Closing the dry core of a pool cleaner at 3 m depth, this lid (4,000 a year) seals on a 3 mm O-ring in a tub with sixteen 4.2 mm flange screws. From the sealing face over the rear axle (x forward, y left, z up), the tub's inner corners are (−19, ±104), (2, ±133), (68, ±133) and (128, ±90). A pump motor, 42 x 55 mm, hangs with its face at (105, 0, 60), on four M4 screws on a 35 mm circle, with a 12 mm pilot, an 8 mm shaft and two 8 x 16 x 5 seals. A switch (16 mm), charge socket (12 mm) and two lamps (8 mm) must show at z 72, at (2, −22), (32, 45), (35, −35) and (35, −55). A pump housing stands at z 28 on four 2.9 mm screws, 44 mm from the shaft at ±75° and ±135° from forward; three M16 cable sockets, two electrodes and a test port share that level. Trapped air must be kept small.

At 3 m the pressure is 29 kPa, so the lid carries about 1.1 kN. I mould it in PC-ABS, which is tough and holds its size at the seal, with 3 mm walls.

Air is unwelcome, so most of the lid is a low dome up to the 28 mm level. Only the control panel rises to 72 mm, as a tower, and the pump motor gets a close-fitting turret. The tower's top, 0.015 m², takes some 430 N. Three gussets at each end carry this out to the side walls. Two ribs under the dome run past the turret and keep the shaft upright as the lid bends.

The sealing face is flat and the mould parts on it, so no seam crosses the O-ring. The flange is 4 mm thick. Bosses for the pump housing and the test port hang inside. The housing's are blind, so its screws open no way for water.

The part in build123d (millimetres):

```python
"""Core lid. x runs forward from the rear axle, y to the left, z up from the floor under the robot: the sealing face lies at z = 122."""

import math
from build123d import *

DRAFT = 1.0
FINE_DRAFT = 0.6  # ribs, bosses and bores
RIB = 1.6
CORNER_R, THICK_CORNER_R = 1.2, 1.5  # coves at the roots of the hanging bosses; other corners, half the 3 mm wall
ROOT_R = 0.8
BIG, SMALL = 4.2, 2.9  # thread-forming screws ST4.2 and ST2.9
PILOT = {BIG: 3.4, SMALL: 2.3}
CLEAR = {BIG: 4.5, SMALL: 3.2}
SIDES = (-1, 1)  # right, left
PUMP_X = 105
CORE = [(-19, 104, 15), (2, 133, 15), (68, 133, 15), (128, 90, 15)]  # inside, at the flange
CORE_WALL, FLANGE_Z, FLANGE_W, FLANGE_T = 3, 122, 15.5, 4
FLANGE_SCREWS = [(x, s * y) for x, y in ((-30, 28), (-30, 82), (-17.4, 125), (12, 144), (60, 144), (104.4, 120.4), (139, 78), (139, 32)) for s in SIDES]
PLATEAU_Z, PANEL_Z, TURRET_Z = 150, 194, 182
PANEL = [(-17, 121, 56), (50, 121, 10)]
TOWER_GUSSET_X, TOWER_GUSSET_H = (26, 36, 46), (6, 27)  # gussets carry the water's load on the panel's tower out to the side walls; height at wall and tower
TURRET_RIB_Y, TURRET_RIB_T, TURRET_RIB_H = 24, 1.8, (5, 17)  # ribs keep the pump's turret upright under that load; height at tower and turret
MOTOR_D = 42
MOTOR_PILOT = 12
MOTOR_BOLT_R = 17.5
MOTOR_SEAT = 4
SEAL_D, SEAL_W, NOSE_R, NOSE_L = 16, 5, 11, 15  # lip seals 8 x 16 x 5
BULKHEADS = {"side sensor": (74, -70, -30), "front sensor": (74, 70, 30), "brush motor": (74, -98, -30)}  # sockets for M12 plugs, with M16 barrels: place, and the way that the plug points, in degrees
ELECTRODES = [(103, -76), (103, 76)]
TEST_PORT = (74, 98)  # for the maker's leak test; it is then screwed shut
SWITCH_AT, SOCKET_AT, LAMPS = (2, -22), (32, 45), [(35, -35), (35, -55)]
KNOB_AT, KNOB_D, KNOB_H, KNOB_FIN = (11, -102), 14, 4, 12  # the finned knob at the right end of the control panel is moulded with the lid
DUCT_LEGS = [(44 * math.cos(math.radians(a)), 44 * math.sin(math.radians(a))) for a in (75, 135, -135, -75)]
UP = (Align.CENTER, Align.CENTER, Align.MIN)
OVER = Rot(180, 0, 0)
BOTTOM, TOP = 0, -1


def lean(height, draft=DRAFT):
    return abs(height) * math.tan(math.radians(draft))


def polar(radius, angle, z=0.0):
    return Vector(radius * math.cos(angle), radius * math.sin(angle), z)


def outline(corners, inset=0.0, z=0.0, plane=Plane.XY):
    """A face through corners (x, y) or (x, y, radius), moved inward by inset, at height z over the plane."""
    points = [Vector(c[0], c[1]) for c in corners]
    sense = math.copysign(1, sum(a.cross(b).Z for a, b in zip(points, points[1:] + points[:1])))
    bends = []
    for k, corner in enumerate(corners):
        a, b = (points[k] - points[k - 1]).normalized(), (points[(k + 1) % len(points)] - points[k]).normalized()
        turn = sense * math.atan2(a.cross(b).Z, a.dot(b))
        inward, convex = Vector(-a.Y - b.Y, a.X + b.X).normalized() * sense, math.copysign(1, turn)
        tip = points[k] + inward * (inset / math.cos(turn / 2)) + Vector(0, 0, z)
        radius = max(corner[2] - inset * convex, 0.3) if len(corner) > 2 and corner[2] else 0
        run = radius * math.tan(abs(turn) / 2)
        bends.append((tip - a * run, tip + inward * (convex * radius * (1 / math.cos(turn / 2) - 1)), tip + b * run))
    edges = []
    for bend, following in zip(bends, bends[1:] + bends[:1]):
        if (bend[0] - bend[2]).length > 1e-6:
            edges.append(Edge.make_three_point_arc(*bend))
        if (bend[2] - following[0]).length > 1e-6:
            edges.append(Edge.make_line(bend[2], following[0]))
    return Face(Wire(edges)).moved(plane.location)


def both(half):
    """The whole outline from its left half."""
    return [(c[0], -c[1], *c[2:]) for c in half] + half[::-1]


def rectangle(x0, x1, y0, y1, radius=0):
    return [(x0, y0, radius), (x1, y0, radius), (x1, y1, radius), (x0, y1, radius)]


def drafted(corners, z0, z1, draft=DRAFT, inset=0.0, plane=Plane.XY):
    """A prism from z0 to z1 that narrows by its draft on the way (it widens if the draft is negative)."""
    return Solid.make_loft([outline(corners, inset, z0, plane).outer_wire(), outline(corners, inset + lean(z1 - z0, draft), z1, plane).outer_wire()], ruled=True)


def round_end(body, radius, end):
    """A body with the edges of its bottom or top rounded."""
    return body.fillet(radius, body.edges().group_by(Axis.Z)[end])


def sharp_edges(body):
    """The edges at which a body's faces meet at more than 40 degrees."""
    sides = {}
    for face in body.faces():
        for edge in face.edges():
            sides.setdefault(edge, []).append(face)
    return ShapeList(edge for edge, faces in sides.items() if faces[0].normal_at(edge @ 0.5).get_angle(faces[-1].normal_at(edge @ 0.5)) > 40)


def inside_corners(body):
    return sharp_edges(body).filter_by(Edge.is_interior)


def roots(body, z):
    """The inside corners at which ribs, posts and walls stand on a level face."""
    return sharp_edges(body).filter_by(lambda edge: all(abs(edge.position_at(k / 2).Z - z) < 0.01 for k in range(3))).filter_by(Edge.is_interior)


def across(corners, y0=-300, y1=300):
    """A side view (x, z), extruded from y0 to y1."""
    return Solid.extrude(outline(corners, 0, -y0, Plane.XZ), (0, y1 - y0, 0))


def section(corners):
    """A half section (radius, z), to revolve about Z."""
    return outline(corners, plane=Plane.XZ)


def turned(corners):
    return Solid.revolve(section(corners), 360, Axis.Z)


def pilot(depth, screw=BIG):
    """The hole for a thread-forming screw, from z = 0 up, with its lead-in."""
    r = PILOT[screw] / 2
    return turned([(0, 0), (r + 0.4, 0), (r, 0.5), (r - lean(depth, FINE_DRAFT), depth), (0, depth)])


def rib(start, end, z0, z1, thick=RIB):
    """A rib between two points of the plan, with its root at z0 and its tip at z1."""
    a, b = Vector(*start), Vector(*end)
    half = thick / 2 + lean(z1 - z0, FINE_DRAFT)
    return drafted(rectangle(0, (b - a).length, -half, half), z0, z1, FINE_DRAFT, plane=Plane(a, x_dir=b - a, z_dir=(0, 0, 1)))


def nose(length=NOSE_L):
    """The boss for two lip seals, on a motor's axis; z = 0 is the motor's face."""
    return turned([(0, 1), (NOSE_R + 0.2, 1), (NOSE_R + 0.2 - lean(length, FINE_DRAFT), length), (0, length)])


def motor_holes():
    """The bore for a motor's pilot and seals, and the holes for its four screws."""
    r = SEAL_D / 2
    bore = turned([(0, -1), (MOTOR_PILOT / 2 + 0.05, -1), (MOTOR_PILOT / 2 + 0.05, MOTOR_SEAT), (r - lean(2 * SEAL_W, FINE_DRAFT) - 0.01, MOTOR_SEAT), (r, NOSE_L - 0.8), (r + 0.3, NOSE_L), (0, NOSE_L)])
    return [bore, *(Solid.make_cylinder(2.15, MOTOR_SEAT + 2, Plane(p - Vector(0, 0, 1))) for p in motor_bolts())]


def motor_bolts():
    return [polar(MOTOR_BOLT_R, math.radians(a)) for a in range(45, 360, 90)]


def flange(z, thick):
    return drafted(both(CORE), z, z + thick, inset=-FLANGE_W)


def core_lid_body(depth=0.0):
    """The lid's solid, depth under its outside: a low dome, the control panel's tower and the pump motor's turret."""
    low = round_end(drafted(both(CORE), FLANGE_Z, PLATEAU_Z - depth, inset=depth - CORE_WALL), THICK_CORNER_R, TOP)
    panel = round_end(drafted(both(PANEL), PANEL_Z - depth, PLATEAU_Z - 8, -DRAFT, depth), THICK_CORNER_R, TOP)
    body = low.fuse(panel)
    r, top = MOTOR_D / 2 + 0.3 + CORE_WALL - depth, TURRET_Z + MOTOR_SEAT * (1 - depth / CORE_WALL)
    turret = turned([(0, PLATEAU_Z - 8), (r + 0.45, PLATEAU_Z - 8), (r, top), (0, top)]).moved(Pos(PUMP_X, 0, 0))
    knob = turned([(0, PANEL_Z - 5), (KNOB_D / 2 + 0.2 - depth, PANEL_Z - 5), (KNOB_D / 2 - depth, PANEL_Z + KNOB_H - depth, 1), (0, PANEL_Z + KNOB_H - depth)]).moved(Pos(KNOB_AT))
    return body.fillet(THICK_CORNER_R, inside_corners(body)).fuse(turret, knob)


def panel_holes():
    """Place, diameter and level of each part that passes the lid."""
    return [(SWITCH_AT, 16.2, PANEL_Z), (SOCKET_AT, 12.2, PANEL_Z), *((p, 8.2, PANEL_Z) for p in LAMPS), *((p[:2], 16.2, PLATEAU_Z) for p in BULKHEADS.values()), *((p, 4.3, PLATEAU_Z) for p in ELECTRODES)]


def tower_gusset():
    """A gusset on the ledge between the tower's end and the side wall; x runs outward."""
    tower, wall = PANEL[1][1], CORE[1][1]
    toe, top = (PLATEAU_Z + height for height in TOWER_GUSSET_H)
    return rib((tower - 5, 0), (wall, 0), PLATEAU_Z - 1, top + 1) & across([(0, FLANGE_Z), (wall, FLANGE_Z), (wall, toe), (tower + CORE_WALL, top), (0, top)])


def turret_rib():
    """A rib under the plateau, from the tower past the turret to the front wall."""
    tower, wall, root = PANEL[1][0], CORE[3][0] + 1, PLATEAU_Z - CORE_WALL
    heel, tip = (root - height for height in TURRET_RIB_H)
    return rib((tower + 0.5, 0), (wall, 0), root + 1, tip - 1, TURRET_RIB_T) & across([(tower, PLATEAU_Z), (tower, heel), (PUMP_X - MOTOR_D / 2, tip, 30), (wall + 1, tip), (wall + 1, PLATEAU_Z)])


with BuildPart() as lid:
    add([core_lid_body(), flange(FLANGE_Z, FLANGE_T)])
    fillet(inside_corners(lid.part).group_by(Axis.Z)[BOTTOM], THICK_CORNER_R)
    with Locations(*(Pos(x, 0, 0) * Rot(0, 0, s * 90) for x in TOWER_GUSSET_X for s in SIDES)):
        add(tower_gusset())
    fillet(roots(lid.part, PLATEAU_Z), ROOT_R)
    add(core_lid_body(CORE_WALL), mode=Mode.SUBTRACT)
    with Locations(*((0, s * TURRET_RIB_Y) for s in SIDES)):
        add(turret_rib())
    fillet(roots(lid.part, PLATEAU_Z - CORE_WALL), ROOT_R)
    with Locations(*((x, y, FLANGE_Z) for x, y in FLANGE_SCREWS)):
        Cylinder(CLEAR[BIG] / 2, FLANGE_T, align=UP, mode=Mode.SUBTRACT)
    with Locations((PUMP_X, 0, TURRET_Z)):
        add(nose())
        add(motor_holes(), mode=Mode.SUBTRACT)
    with Locations(*(Pos(PUMP_X + x, y, PLATEAU_Z) * OVER for x, y in DUCT_LEGS)):  # blind bosses for the pump housing
        add(turned([(0, 1), (SMALL + 2, 1), (SMALL + 2, CORE_WALL), (SMALL + 0.5, CORE_WALL, CORNER_R), (SMALL + 0.3, 12.5), (0, 12.5)]))
        add(pilot(10, SMALL), mode=Mode.SUBTRACT)
    with Locations(Pos(*TEST_PORT, PLATEAU_Z) * OVER):
        add(turned([(0, 1), (BIG + 2, 1), (BIG + 2, CORE_WALL), (BIG + 0.2, CORE_WALL, CORNER_R), (BIG, 12), (0, 12)]))
        add(pilot(12), mode=Mode.SUBTRACT)
    add([Solid.make_cylinder(diameter / 2, CORE_WALL, Plane((*at, z - CORE_WALL))) for at, diameter, z in panel_holes()], mode=Mode.SUBTRACT)
    # raised ribs that guard the switch, and the knob's fin
    add([rib((SWITCH_AT[0] - 8, SWITCH_AT[1] + a), (SWITCH_AT[0] - 8, SWITCH_AT[1] + b), PANEL_Z - 1, PANEL_Z + 5, 2) for a, b in ((-40, -13), (13, 40))])
    (x, y), r, top = KNOB_AT, KNOB_D / 2 - 1.5, PANEL_Z + KNOB_H
    add(rib((x - r, y), (x + r, y), top - 1, top + KNOB_FIN, 2) & across([(x - KNOB_D, top - 1), (x + r + 1, top - 1), (x, top + KNOB_FIN - 2, 3), (x - KNOB_D, top + KNOB_FIN - 2)]))

result = lid.part
```
